Under each front corner of a robot vacuum cleaner a three-armed brush turns at 150 rpm and sweeps dirt from walls toward the middle. This part joins the brush's hard hub to its three nylon tufts, and must give way when it strikes a wall or a door sill. Heights count from the floor: the machine's belly is at 9 mm. The hub is a sleeve about 9 mm across with a disc of 16 mm from 5.6 to 7.2 mm, which has three 1.6 mm holes on a radius of 6.3. The tufts stand 120° apart; their roots, 3 wide and from 5 to 7 mm high, run from radius 14 to 34, and the bristles reach 70. A stalled motor gives 0.12 N m. It works among hair and grit, and 40,000 are needed a year.

Something soft has to hold two hard things, so the arms are TPE, injected round the hub and the tufts' roots in one shot. That saves glue and assembly at 40,000 a year.

The TPE closes over both faces of the hub's disc and flows through its three holes. Even without any bond, a stall of 0.12 N m puts 0.12/(3 × 0.0063) = 6.3 N on each 2 mm² plug, which would shear at both faces of the disc: about 1.6 MPa.

The arms end at radius 31, so 17 mm of each root is enclosed and 3 mm stands free. They are 4 mm high, which leaves 1 mm of TPE above and below the root, and they narrow from 6.8 to 5.4 mm toward the tip. The middle is a cone that widens from 16 mm across at the foot to 24 near the top, so a sill meets a slope. Its top is at 8.5 mm, half a millimetre under the belly.

A head locks each tuft in. The pocket is open at the arm's tip, and few TPEs bond to nylon, so with a root 3 mm wide all along, little but friction would stop caught hair or a rug's fringe from drawing the tuft out. The pocket therefore widens to 4.4 mm at its inner end, from radius 14 to 16: a shoulder of 0.7 mm on each side, with 0.9 mm of TPE still beside it. The tufts' designer is asked for the head that fills it: the inner 2 mm of each root, melted out to 4.4 mm wide and still 2 mm high.

CAD program (CadQuery, mm):

```python
"""Brush arms."""

import cadquery as cq

DRAFT = 0.6  # degrees
BRUSH_ARMS = 3
BRUSH_FOOT = 4
BRUSH_TOP = 8.5
BRUSH_DISC = (5.6, 7.2)
TUFT_X, TUFT_W, TUFT_Z = (14, 34), 3, (5, 7)  # the root, which the arm is moulded round
TUFT_HEAD_X, TUFT_HEAD_W = (14, 16), 4.4  # the root's melted head, which locks the tuft in


def turned(profile):
    """The profile (r, z) revolved about an upright axis."""
    return cq.Workplane("XZ").polyline(profile).close().revolve(360, (0, 0), (0, 1))


def make_brush_hub():
    """The outside of the hub, which the arms are moulded onto."""
    low, high = BRUSH_DISC
    hub = turned([(0, BRUSH_FOOT), (4.6, BRUSH_FOOT), (4.6, low), (8, low), (8, high), (4.5, high), (4.4, 16), (0, 16)])
    keys = (
        cq.Workplane("XY", origin=(0, 0, low))
        .polarArray(6.3, 0, 360, BRUSH_ARMS)
        .circle(1.6 / 2)
        .extrude(high - low)
    )
    return hub.cut(keys)  # the arms key into these


def tuft_root():
    root = cq.Workplane("XY", origin=(TUFT_X[0], 0, TUFT_Z[0])).box(
        TUFT_X[1] - TUFT_X[0], TUFT_W, TUFT_Z[1] - TUFT_Z[0], centered=(False, True, False)
    )
    head = cq.Workplane("XY", origin=(TUFT_HEAD_X[0], 0, TUFT_Z[0])).box(
        TUFT_HEAD_X[1] - TUFT_HEAD_X[0], TUFT_HEAD_W, TUFT_Z[1] - TUFT_Z[0], centered=(False, True, False)
    )
    return root.union(head)


# drawn downwards, so that the arm narrows towards the foot
arm = (
    cq.Workplane(cq.Plane((0, 0, BRUSH_TOP - 0.5), (1, 0, 0), (0, 0, -1)))
    .polyline([(6, -3.4), (31, -2.7), (31, 2.7), (6, 3.4)])
    .close()
    .extrude(BRUSH_TOP - 0.5 - BRUSH_FOOT, taper=DRAFT)
)
root = tuft_root()
angles = range(0, 360, 360 // BRUSH_ARMS)

arms = turned([(4, BRUSH_FOOT), (8, BRUSH_FOOT), (12, BRUSH_TOP - 1.2), (12, BRUSH_TOP), (4, BRUSH_TOP)])
for a in angles:
    arms = arms.union(arm.rotate((0, 0, 0), (0, 0, 1), a))
for a in angles:
    arms = arms.cut(root.rotate((0, 0, 0), (0, 0, 1), a))
arms = arms.cut(make_brush_hub())

result = arms
```
